An electric prosthetic hook has its gears and circuit board on one flat side of its body. They need a smooth, splash-proof housing that also holds the board. Heights are from that flat; x is from the body's rear, y from its middle.

- Flat: 35 mm wide at x = 5, widening to 49 at x = 26, with rounded edges outside it.
- Beneath: a 16 mm motor at (19, 10.7) and a 25 mm gear at (34, -5), up to 10 mm high.
- Gearbox, 19 mm, at (17.8, -8.7), ends at height 2 and must not rise. It turns in the body when the hook's safety release is drawn, and must stay free to do so.
- Board: 33 mm, centred at (28, 0), seat at height 14.5, two holes 23 mm apart along x, for 2.2 mm tapping screws.
- M2 threads at (45.3, 10.3) and (7.8, 7). A third M2 screw comes through the body at (24.5, -19.5).
- Foam gasket, 1.5 mm, to be squeezed to 1 mm.
- An open pivot hole, 8 mm across, at (52, 7.5) must be covered.
- Falls from 1 m on a 2.3 kg arm.
- 120 a year.

Dome, board posts, screw bosses and a gearbox stop in one piece suit nylon powder printing in PA12, smoothed and painted.

The dome is 50 × 48 mm with 23 mm corners, which keep its foot within the body's outline where that narrows. It rises to 21.5 mm, leaving room for board and plugs over the gears. The wall is 1.6 mm, and a 15 mm radius round the top spreads a knock. The fall is still to be tested.

The screw bosses stand 1 mm below the foot and bear on the body. They set the gasket's squeeze, if the screws are drawn to no more than 0.05 N m, which is about 125 N. The two outer bosses end in rings of 8 mm², which yield at about 360 N, and an M2 screw can pull over 800. Two screws enter from outside, with their heads sunk; the third draws a threaded insert in a boss. The gasket does not seal the two outer screws' holes, so their heads are bedded in silicone sealant, afresh each time the dome is fitted.

Two posts hang from the roof and take the board's screws. A small lip from the third boss ends 0.1 mm above the gearbox and keeps it down. That boss is 5.4 mm across all the way up, which leaves 1.2 mm of wall round the insert and 0.5 mm beside the gearbox. Printing strays by about 0.2 mm and the screws' holes let the dome shift as much, so a boss of 6.2 mm, only 0.09 mm from the gearbox's side, could jam it, and with it the safety release. The lip may still touch: on every hook, with the dome screwed on and the release drawn, the hook must open freely by hand, and where it drags the lip is filed. A round lug, 12 mm across and 2.5 mm thick, covers the pivot hole.

The model, in CadQuery:

```python
"""Large dome. Its bosses bear on the body, and so set the gasket's squeeze; a lip on the tie's boss keeps the gearbox in. The body's flat is at z = 10.5."""

import math
import cadquery as cq

CLEARANCE = {1.6: 1.8, 2: 2.4, 2.5: 2.9, 3: 3.4, 4: 4.5, 5: 5.5}


def polar(r, angle, centre=(0, 0)):
    return centre[0] + r * math.cos(math.radians(angle)), centre[1] + r * math.sin(math.radians(angle))


def ring(r, count, first=0):
    return tuple(polar(r, first + 360 * k / count) for k in range(count))


def rods(d, start, end, *points):
    return cq.Workplane("XY").workplane(offset=start).pushPoints(points).circle(d / 2).extrude(end - start)


FLOOR_OUT = 10.5
FINGER_PIVOT = (52, 7.5)
SECTOR_GEARS = (0.8, 12, 44)
SPUR_GEARS = (0.6, 14, 40)
MESH_ANGLE = 215
GEARBOX_ANGLE = 192
PINION_AT = polar(SECTOR_GEARS[0] * sum(SECTOR_GEARS[1:]) / 2, MESH_ANGLE, FINGER_PIVOT)
GEARBOX_AT = polar(SPUR_GEARS[0] * sum(SPUR_GEARS[1:]) / 2, GEARBOX_ANGLE, PINION_AT)
GEARBOX_D = 19
GEARBOX_B = 12.5
GASKET_GAP = 1
PIVOT_LUG = (12, 2.5)
LARGE_DOME = (28, 50, 48, 32, 15)
DOME_WALL = 1.6
DOME_CORNERS = (23, 15)
LARGE_DOME_BOLTS, LARGE_DOME_SEAT = ((45.3, 10.3), (7.8, 7)), 20        # screwed from outside, the heads bedded in silicone sealant
DOME_TIE, DOME_INSERT, TIE_BOSS = (24.5, -19.5), (3, 4), (5.4, 8.5)     # a long screw through the body draws an insert: diameter and length, and those of its boss, which clears the turning gearbox by 0.5
HOOK_BOARD_Z = 25
HOOK_BOARD_HOLES = ring(11.5, 2)


def dome_body(sizes, foot, inset, corner):
    centre, length, width, top, edge = sizes
    bottom = foot - bool(inset)
    return (
        cq.Workplane("XY", origin=(centre, 0, bottom))
        .box(length - 2 * inset, width - 2 * inset, top - inset - bottom, centered=(True, True, False))
        .edges("|Z").fillet(corner - inset)
        .faces(">Z").edges().fillet(edge - inset)
    )


posts, foot = [(LARGE_DOME[0] + x, y) for x, y in HOOK_BOARD_HOLES], FLOOR_OUT + GASKET_GAP

cavity = dome_body(LARGE_DOME, foot, DOME_WALL, DOME_CORNERS[0])
for k in (1, 1.15):
    cavity = cavity.cut(rods(TIE_BOSS[0], FLOOR_OUT - 2, FLOOR_OUT + TIE_BOSS[1], (DOME_TIE[0], DOME_TIE[1] * k)))
cavity = (
    cavity
    .cut(rods(4.4, GEARBOX_B + 0.1, GEARBOX_B + 2.1, polar(GEARBOX_D / 2 + 0.8, -66, GEARBOX_AT)))
    .cut(rods(6.2, FLOOR_OUT - 2, 40, *LARGE_DOME_BOLTS))
    .cut(rods(5.4, HOOK_BOARD_Z, 40, *posts))
)

result = (
    dome_body(LARGE_DOME, foot, 0, DOME_CORNERS[0])
    .cut(cavity)
    .union(rods(PIVOT_LUG[0], foot, foot + PIVOT_LUG[1], FINGER_PIVOT))
    .union(rods(TIE_BOSS[0], FLOOR_OUT, foot, DOME_TIE))
    .union(rods(4, FLOOR_OUT, foot, *LARGE_DOME_BOLTS))
    .cut(rods(DOME_INSERT[0], FLOOR_OUT, FLOOR_OUT + DOME_INSERT[1], DOME_TIE))
    .cut(rods(CLEARANCE[2], FLOOR_OUT, FLOOR_OUT + TIE_BOSS[1], DOME_TIE))
    .cut(rods(CLEARANCE[2], FLOOR_OUT, 40, *LARGE_DOME_BOLTS))
    .cut(rods(4.2, LARGE_DOME_SEAT, 40, *LARGE_DOME_BOLTS))
    .cut(rods(1.75, HOOK_BOARD_Z, HOOK_BOARD_Z + 5.4, *posts))
)
```
